A service cover for the rear of a mobile robot's electronics bay, behind an outer hatch.

- Datum: x to the robot's left from its middle, z up from the floor.
- It closes an opening of x ±178, z 96 to 254, against a foam seal 1.6 mm thick when pressed. A steel spacer ring of that thickness, 9 mm across, stands in the seal round each screw and takes its clamping force. IP52.
- The wall has M5 threads at (0 and ±150, 266), (±192, 200), (±192, 130), (0 and ±150, 84).
- It carries two units with 22 mm necks: a rotary brake-release switch at (45, 225), and a network socket at (-60, 225). Together they weigh 110 g.
- The switch has a nib 2.8 wide that reaches 12.8 from its axis towards the robot's left, to stop it from turning.
- Room on the wall: x ±215, z 73 to 280.
- Fitters open it on site and should have few loose screws to lose.
- Yearly number: 600.

This cover carries 110 g and the twist of a hand switch, so 1.52 mm S235 is enough, powder coated. It is flat, so laser cutting makes it complete.

At 404 x 201 mm it overlaps the opening by 21 to 24 mm, which gives the seal its land and room for the screws. Ten 5.5 mm holes match the wall's threads, at most 150 apart.

The three upper holes run out through the top edge as slots. Those screws need only be slackened: with the other seven out, the panel's lower edge is pulled clear of the wall and the panel slides down off them. The price is that it must be held up by hand until one screw is nipped.

Both units sit in 22.5 mm holes. The switch's hole has a notch 3.2 wide, reaching 13 mm from the axis, which takes the nib and so the switching torque.

The part in CadQuery (millimetres):

```python
"""Rear panel, drawn flat: x is the brief's x, y is its height z, and the sheet runs from its outer face at z = 0 towards the robot's front."""

import cadquery as cq

THIN = 1.52
CLEAR = {3: 3.4, 4: 4.5, 5: 5.5, 6: 6.6, 8: 9, 10: 11}
LARGE_HOLE = 22.5
PANEL_SCREWS = [(-150, 266), (0, 266), (150, 266), (-192, 200), (192, 200), (-192, 130), (192, 130), (-150, 84), (0, 84), (150, 84)]
RELEASE_AT, SERVICE_AT, KEY_NOTCH = (45, 225), (-60, 225), 13

panel = (
    cq.Workplane("XY")
    .center(0, (75 + 276) / 2)
    .rect(2 * 202, 276 - 75)
    .extrude(THIN)
    .edges("|Z")
    .fillet(5)
)

panel = (
    panel.faces(">Z")
    .workplane(origin=(0, 0, 0))
    .pushPoints(PANEL_SCREWS[3:])
    .hole(CLEAR[5])
    .faces(">Z")
    .workplane(origin=(0, 0, 0))
    .pushPoints([RELEASE_AT, SERVICE_AT])
    .hole(LARGE_HOLE)
)

panel = (
    panel.faces(">Z")
    .workplane(origin=(0, 0, 0))
    .center(RELEASE_AT[0] + KEY_NOTCH / 2, RELEASE_AT[1])
    .rect(KEY_NOTCH, 2 * 1.6)
    .cutThruAll()
)

# open slots, so that it slides down off the three upper screws
result = (
    panel.faces(">Z")
    .workplane(origin=(0, 0, 0))
    .pushPoints([(x, z + 20 / 2) for x, z in PANEL_SCREWS[:3]])
    .slot2D(20 + CLEAR[5], CLEAR[5], 90)
    .cutThruAll()
)
```
